A small gearmotor lies in a saddle 36 mm wide, open at axle height. Design the piece that closes over it and keeps it from rising or rattling.

From the axle, and from the motor's back end outward: the can is 12 mm wide with round sides, and its flat top is 5 mm up. A silicone pad, 10 × 6 × 2 mm and 30 Shore A, is available to go on top of it. Two M3 screws come up through the saddle 13 mm to either side, 5.5 mm out, and end 7 mm above the axle. The wheel's hub begins at 13 mm. The deck above is 15 mm up. Two solder tags, 7 mm apart, stick out 2 mm behind the motor; their 1.2 mm leads rise past this piece and mustn't tug on the solder.

A hand on the robot lifts each wheel with 50 N, 23.5 mm out. 600 a year; no moulds.

The cap should land solidly on the saddle, so that the screws can be tightened without crushing the motor. The pad alone then presses the can: its channel is 6.6 mm above the axle, which squeezes the 2 mm pad by 0.4 mm.

When the wheel is lifted, the motor pries at the cap's outer end with 50 × 23.5 / 11 = 107 N. The can's shoulders then bear on the channel's edges, 7.4 mm apart. As a simple beam between the screws, the crown sees 53.5 × 9.3 = 498 N mm. It is 3 mm thick and 11 mm long, so the stress is 498 / 16.5 = 30 MPa. PETG yields near 45, but only along its layers. I therefore print it standing on its end, so that this bending runs within the layers. The load still deserves a test.

The ears are 7 mm high, with hexagon pockets 5.8 mm across flats that keep plain M3 nuts from turning. Behind the crown, a comb with two 1.0 mm slots, 7 mm apart, grips the leads above their tags. Slots as wide as the 1.2 mm leads would squeeze nothing, and a pull could reach the solder; these pinch each lead by 0.2 mm.

CAD program (OpenSCAD, mm):

```openscad
// Motor cap.

$fn = 96;
eps = 0.01;

NUT_POCKET_AF = 5.8;
MOTOR_W = 12;
MOTOR_H = 10;
TAG_PITCH = 7;
TAG_L = 2;
CLAMP_L = 11;
CLAMP_W = 36;
CLAMP_SCREW_Y = 13;
CLAMP_SIDE_PLAY = 0.3;
CLAMP_LEAD_IN = 0.5;
CAP_EAR_TOP = 7;
NUT_SEAT = 4;
CROWN_W = 16;
CROWN_T = 3;
PAD_W = 6;
PAD_T = 2;
PAD_SQUEEZE = 0.4;
CHANNEL_W = PAD_W + 1.4;
CHANNEL_TOP = MOTOR_H / 2 + PAD_T - PAD_SQUEEZE;
COMB_L = 2.4;
CLAMP_HOLE = 3.4;
MOTOR_WIRE = 1.2;
WIRE_SQUEEZE = 0.2;

module can_section(play = 0) {
    intersection() {
        circle(d = MOTOR_W + play);
        square([2 * MOTOR_W, MOTOR_H], center = true);
    }
}

// ears, with their bottom corners chamfered
module ear_section() {
    x = CLAMP_W / 2;
    c = CLAMP_LEAD_IN;
    polygon([[-x + c, 0], [x - c, 0], [x, c], [x, CAP_EAR_TOP], [-x, CAP_EAR_TOP], [-x, c]]);
}

// crown, with its top corners chamfered
module crown_section() {
    x = CROWN_W / 2;
    top = CHANNEL_TOP + CROWN_T;
    c = CLAMP_LEAD_IN;
    polygon([[-x, 0], [x, 0], [x, top - c], [x - c, top], [-x + c, top], [-x, top - c]]);
}

// chamfers at the mouth of the can's seat
module lead_in_section() {
    r = (MOTOR_W + CLAMP_SIDE_PLAY) / 2;
    a = CLAMP_LEAD_IN / r * 180 / PI;
    x = r + CLAMP_LEAD_IN;
    polygon([
        [-x, -eps], [x, -eps], [x, 0],
        [r * cos(a), r * sin(a)], [-r * cos(a), r * sin(a)],
        [-x, 0]
    ]);
}

module cap_section() {
    difference() {
        union() {
            ear_section();
            crown_section();
        }
        can_section(CLAMP_SIDE_PLAY);
        translate([-CHANNEL_W / 2, -eps])
            square([CHANNEL_W, CHANNEL_TOP + eps]);
        lead_in_section();
    }
}

// a comb over the solder tags grips the two leads
module comb() {
    slot_w = MOTOR_WIRE - WIRE_SQUEEZE;
    slot_top = (MOTOR_WIRE - TAG_L) / 2;
    difference() {
        translate([-MOTOR_W / 2, CHANNEL_TOP, -COMB_L])
            cube([MOTOR_W, CROWN_T, COMB_L + eps]);
        for (side = [-1, 1])
            translate([side * TAG_PITCH / 2 - slot_w / 2, CHANNEL_TOP - eps, slot_top - COMB_L])
                cube([slot_w, CROWN_T + 2 * eps, COMB_L]);
    }
}

difference() {
    union() {
        linear_extrude(CLAMP_L) cap_section();
        comb();
    }
    for (side = [-1, 1])
        translate([side * CLAMP_SCREW_Y, 0, CLAMP_L / 2])
            rotate([-90, 0, 0]) {
                translate([0, 0, -eps])
                    cylinder(d = CLAMP_HOLE, h = CAP_EAR_TOP + 2 * eps);
                // pockets keep the nuts from turning
                translate([0, 0, NUT_SEAT])
                    cylinder(r = NUT_POCKET_AF / 2 / cos(30), h = CAP_EAR_TOP - NUT_SEAT + eps, $fn = 6);
            }
}
```
